Each wheel of a little camera robot turns on a fixed 3 mm steel axle, driven by a gear beside it. Design that gear, with whatever carries the wheel.

Distances run outward along the axle from the face of the steel frame that holds it. The motor's gear is PA6, 35 teeth, module 0.5, 20°, from 0.4 to 3.7 mm, 17.6 mm away; the ratio is 1 to 1. A housing wall stands from 4.1 to 5.2 mm, with a 6.6 mm hole round the axle, and a felt ring with a 6 mm bore lies just outside it. The wheel's disc starts at 6.25 mm. Its hole is 5.91 mm across with flats 4.91 mm apart, and its outer face is at 9.8 mm. The tyre's middle is at 7.8 mm, and the axle ends at 10.3 mm.

Each wheel carries 1.55 N, takes up to 0.033 N·m at a stall and turns at up to 123 rpm. Annual need: 40,000.

Gear and bearing are one acetal moulding, as acetal runs well on a steel axle and against PA6. A hub 6 mm across goes out through the wall and the felt to the wheel's outer face.

The bore is 3.15 mm and 9.6 mm long. The tyre's middle falls inside that length, so the wheel's load doesn't tip the gear on its axle. The wheel's load presses with only 1.55 / (3 × 9.6) = 0.05 MPa. At a stall the teeth add 0.033 / (0.00875 × cos 20°) = 4.0 N, and the push of the 36 mm tyre adds 0.033 / 0.018 = 1.8 N. Even if all three pulled one way, the mean pressure would be 7.4 / (3 × 9.6) = 0.26 MPa, which is still little for acetal.

From 6.25 mm outward the hub has two flats, 5 mm apart, which press into the wheel and carry the torque. The steps where they begin stop the wheel at the right place. A 0.3 mm chamfer runs all round the hub's outer end, across the flats as well. On the round sides alone it would stop 0.2 mm short of the flats, and these would meet the wheel's hole with a sharp edge, 0.09 mm too wide for it. With the chamfer they start 4.4 mm apart, and the 4.91 mm hole slides on before it grips.

The teeth are 3.3 mm wide. The outer side is hollowed by 2 mm round the hub, which evens out the wall. On the inner side a ring stands 0.2 mm proud, so only this small face can rub on the frame, which stands 0.2 mm away.

The part in CadQuery (millimetres):

```python
"""Wheel gear. It lies along z, measured outward from the robot's middle; the frame's face is at z = 14.7."""

import math
import cadquery as cq


def cos(degrees):
    return math.cos(math.radians(degrees))


def tan(degrees):
    return math.tan(math.radians(degrees))


DRAFT = 0.6
TRACK = 45
TYRE_W = 4
AXLE_D = 3
DRIVE_MODULE = 0.5
DRIVE_TEETH = 35
DRIVE_GEAR_X = 15.1
DRIVE_GEAR_W = 3.3
HUB_D = 6
HUB_FLATS = 5
WEB_D = 13.2
WHEEL_X = 20.95


def post(d, root, tip):
    """A round boss, or the pin that forms a hole."""
    high = abs(tip - root)
    direction = cq.Vector(0, 0, tip - root)
    return cq.Workplane(obj=cq.Solid.makeCone(d / 2 + high * tan(DRAFT), d / 2, high, cq.Vector(0, 0, root), direction))


def teeth(plane, module, count, shift=0.0, backlash=0.15):
    """Involute spur teeth at 20 degrees, one tooth on +x."""
    pitch = module * count / 2
    base, tip, root = pitch * cos(20), pitch + module * (1 + shift), pitch - module * (1.25 - shift)
    start = max(base, root)
    middle = (2 * start + tip) / 3

    def roll(r):
        angle = math.acos(min(base / r, 1))
        return math.tan(angle) - angle

    def half(r):
        return (math.pi / 2 + 2 * shift * tan(20) - backlash / 2) / count + roll(pitch) - roll(r)

    def at(k, r, side):
        angle = 2 * math.pi * k / count + side * half(r)
        return r * math.cos(angle), r * math.sin(angle)

    outline = plane.moveTo(*at(0, start, -1))
    for k in range(count):
        outline = (
            outline.threePointArc(at(k, middle, -1), at(k, tip, -1))
            .lineTo(*at(k, tip, 1))
            .threePointArc(at(k, middle, 1), at(k, start, 1))
        )
        if k < count - 1:
            outline = outline.lineTo(*at(k + 1, start, -1))
    return outline.close()


face, end = DRIVE_GEAR_X + DRIVE_GEAR_W, (TRACK + TYRE_W) / 2  # the hub ends flush with the wheel, which leaves room for its gate

flats = (
    cq.Workplane("XY", origin=(0, 0, WHEEL_X))
    .pushPoints([(-(HUB_FLATS + HUB_D) / 2, 0), ((HUB_FLATS + HUB_D) / 2, 0)])
    .rect(HUB_D, 2 * HUB_D)
    .extrude(end - WHEEL_X)
)
hub = (
    cq.Workplane("XY", origin=(0, 0, face - 2))
    .circle(HUB_D / 2)
    .extrude(end - face + 2)
    .cut(flats)
    .faces(">Z")
    .edges()
    .chamfer(0.3)  # leads the round sides and the flats into the wheel
)

gear = (
    teeth(cq.Workplane("XY", origin=(0, 0, DRIVE_GEAR_X)), DRIVE_MODULE, DRIVE_TEETH)
    .extrude(DRIVE_GEAR_W)
    .cut(post(WEB_D, face, face - 2))
    .union(hub)
    .union(post(HUB_D, DRIVE_GEAR_X, DRIVE_GEAR_X - 0.2))  # thrust face
)
bore = cq.Workplane("XY", origin=(0, 0, 14)).circle((AXLE_D + 0.15) / 2).extrude(end - 14)

result = gear.cut(bore)
```
